A lifting magnet hangs from a cross beam whose two ends pass through a pair of uprights, one on each side of the housing; 120 uprights are made a year. Measure from the upright's lower edge, z = 0, where it is welded to a steel foot 170 mm long with a seat 22 mm deep. The beam's end is 30 mm thick and 48 mm high, and its four long edges are bevelled 6 mm where it passes through the upright. At rest its underside floats at z = 331; it must rise 12 mm before it takes load and drop 8 mm before it lands. The pull is 27 kN upward in use and 54 kN at proof load, without lasting deformation. The housing's roof lies at z = 301, and its wall runs 3 mm inside the upright's inner face. Rain and knocks are normal.

The beam's travel fixes the slot: from z = 323 to 391, and 31 mm wide for a 30 mm beam. The upright is laser-cut from 20 mm S355 plate. The slot is milled, because its upper end carries the load and a beam slides in it.

Above the slot 21 mm of plate remains. Between its bevels the beam bears on the middle 18 mm. As a simple beam over 31 mm the plate has 27,000 x (31 / 4 - 18 / 8) over 20 x 21² / 6, or 101 MPa. The slot's corners are rounded to R6, where I estimate a peak of 156 MPa; twice that is still below the yield of about 345 MPa.

The outline tapers from 166 mm at the foot to 94 mm near the top, with clipped corners, and its edges are bevelled 1.5 mm. At the foot both faces have a 7 mm weld bevel. With 2 x 7 mm of weld along 166 mm, 27 kN makes only 12 MPa.

The model, in build123d:

```python
"""Upright, drawn flat: Y is the height above its lower edge, and Z runs outward from its inner face.

YOKE_TOP, FOOT_TOP and BEAM_Z are heights above the magnet's pole faces, which lie 118 mm below that edge.
"""

from build123d import *

YOKE_TOP = 530
UPRIGHT_T = 20
UPRIGHT_FOOT_W, UPRIGHT_NECK_W, UPRIGHT_TOP_W, UPRIGHT_CLIP = 166, 94, 56, 17
PLATE_EDGE = 1.5
WELD_PREP = 7  # bevel on both faces at the foot; the weld that fills it is left out
FOOT_TOP = 108
FOOT_PAD = 10
BEAM_T = 30
BEAM_Z = 449
TONGUE_H = 48
BEAM_LIFT = 12  # until the tongues bear on the upper ends of the slots
BEAM_SINK = 8  # until they land on the lower ends, which take a knock from the hook
SLOT_W, SLOT_R = BEAM_T + 1, 6  # milled
UPRIGHT_Z = FOOT_TOP + FOOT_PAD
SLOT_LOW, SLOT_TOP = BEAM_Z - BEAM_SINK, BEAM_Z + TONGUE_H + BEAM_LIFT


def upright_outline():
    height = YOKE_TOP - UPRIGHT_Z
    half = [(UPRIGHT_FOOT_W / 2, 0), (UPRIGHT_NECK_W / 2, height - UPRIGHT_CLIP), (UPRIGHT_TOP_W / 2, height)]
    with BuildSketch() as outline:
        Polygon(*half, *[(-x, y) for x, y in reversed(half)], align=None)
    return outline.sketch


def slot_outline():
    with BuildSketch() as outline:
        with Locations((0, (SLOT_LOW + SLOT_TOP) / 2 - UPRIGHT_Z)):
            RectangleRounded(SLOT_W, SLOT_TOP - SLOT_LOW, SLOT_R)
    return outline.sketch


with BuildPart() as upright:
    extrude(upright_outline(), UPRIGHT_T)
    chamfer(upright.edges().filter_by(Plane.XY), PLATE_EDGE)
    extrude(slot_outline(), UPRIGHT_T, mode=Mode.SUBTRACT)
    with BuildSketch(Plane.YZ):
        with Locations((0, 0), (0, UPRIGHT_T)):
            RegularPolygon(WELD_PREP, 4)
    extrude(amount=UPRIGHT_FOOT_W, both=True, mode=Mode.SUBTRACT)

result = upright.part
```
